At the rear of a delivery robot a mast carries a display and its sun hood, about 1.5 kg. This part ties the mast's lower end to the deck. Ten a year.

The datum is the lower edge of the deck's rear bar, at the middle of the robot. The bar is 20 mm high, and the slot in its rear face, 10 mm up, takes M5 nuts anywhere along it. The mast is 20 x 20 mm and stands upright behind the part. Two M5 bolts, 45 and 105 mm up, run through the mast, the part and a separate brace. The brace lies against the part's front from the bar's top to 118 mm up.

Pushes to front and rear go mostly into the brace. Sideways, someone can push with 130 N at 298 mm up before the robot tips. It stands in the rain, and hands will touch it.

The mast, the bar and the brace all present flat upright faces, so a flat plate joins them without a bend. I cut it by laser from 5 mm 6061-T6, then tumble it for safe edges and anodise it.

The sideways push sets its foot. About the slot it makes 130 x 288 = 37 N m. Four M5 screws at 20 and 38 mm on either side of the middle share it, and the outer ones carry about 390 N each. That force is upright, so the slot's edges hold the nuts even if the clamping slips. The inner pair leaves room for its heads beside the mast.

The plate is therefore 100 mm wide over the bar's full height. Above the bar it tapers to 20 mm at the top, 118 mm up, so that it ends as wide as the mast and no corner stands out. Two 5.5 mm holes on the middle line take the mast's bolts.

The part in build123d (millimetres):

```python
"""Mast plate, laid on its front face: y is up, z points to the rear, and the origin is the datum."""

from build123d import *

SMALL = 20
MAST_PLATE, MAST_PLATE_T, MAST_FOOT_X, MAST_ROWS = (100, 118), 5, (20, 38), (45, 105)
CLEAR = {3: 3.4, 4: 4.5, 5: 5.5, 6: 6.6, 8: 9}
SIDES = (1, -1)
MAST_FEET, MAST_HOLES = [(s * x, SMALL / 2) for s in SIDES for x in MAST_FOOT_X], [(0, y) for y in MAST_ROWS]

width, height = MAST_PLATE
half = [(width / 2, 0), (width / 2, SMALL), (SMALL / 2, height)]
with BuildPart() as plate:
    with BuildSketch() as outline:
        Polygon(*half, *[(-x, y) for x, y in half[::-1]], align=None)
        fillet(outline.vertices(), MAST_PLATE_T)
    extrude(amount=MAST_PLATE_T)
    with Locations(*MAST_FEET, *MAST_HOLES):
        Hole(CLEAR[5] / 2)

result = plate.part
```
